A workshop trolley carries a 41 kg underwater vehicle. Its welded frame has an upper and a lower rectangle, each 1,500 × 450 mm outside. This part is the long side of both, so 80 are needed a year.

- End rails of the same section, which is yours to choose, meet it at right angles in the corners. No open ends may remain: the trolley stands in salty air and gets hosed down.
- Posts join upper and lower rails at the middle and in the corners.
- The lower rails rest on castor plates 570 mm either side of the middle.
- Worst load: the vehicle set down hard on the middle support, which puts 540 N on the middle of one lower rail.
- Cross members and plates are welded to it, and shelves lie on top.

The worst case is a beam on supports 1,140 mm apart with 540 N in the middle: 540 × 1.14 / 4 = 154 N m. Square tube of 30 × 30 × 1.5 mm has a section modulus of about 1,460 mm³, so the stress is 105 MPa, against 235 MPa yield for S235. That leaves the posts and the upper rail out of account, though they help.

Square tube also gives flat faces for posts, plates and shelves. Mild steel welds easily and is painted with the finished frame. Aluminium would save some weight, but the welds would soften it just where the frame is loaded.

The only work is at the saw. Both ends are cut at 45°, so the outer side is 1,500 mm long and the inner one 1,440 mm. The mitres close the tube at each corner, and water cannot stand in an open end. The rail has no holes, so one piece serves upper and lower frame, left and right.

The model, in FreeCAD:

```python
"""Long rail."""

import FreeCAD as App
import Part
from FreeCAD import Vector

TROLLEY_L = 1500
BOX = 30
BOX_WALL = 1.5
BOX_R = 3


def rounded_bar(length, size, radius):
    bar = Part.makeBox(length, size, size, Vector(-length / 2, -size / 2, -size / 2))
    long_edges = [e for e in bar.Edges if e.BoundBox.XLength > length / 2]
    return bar.makeFillet(radius, long_edges)


def box_tube(length):
    outer = rounded_bar(length, BOX, BOX_R)
    inner = rounded_bar(length, BOX - 2 * BOX_WALL, BOX_R - BOX_WALL)
    return outer.cut(inner)


length = TROLLEY_L

# 45 degree mitres at both ends, with the long side at -Y
mid = (length - BOX) / 2
mitre = Part.makePolygon([
    Vector(-mid - BOX, -BOX, -BOX),
    Vector(mid + BOX, -BOX, -BOX),
    Vector(mid - BOX, BOX, -BOX),
    Vector(-mid + BOX, BOX, -BOX),
    Vector(-mid - BOX, -BOX, -BOX),
])
envelope = Part.Face(mitre).extrude(Vector(0, 0, 2 * BOX))

# the tube starts overlong and is cut to length by the mitres
rail = box_tube(length + 4 * BOX).common(envelope)

result = rail
Part.show(result)
```
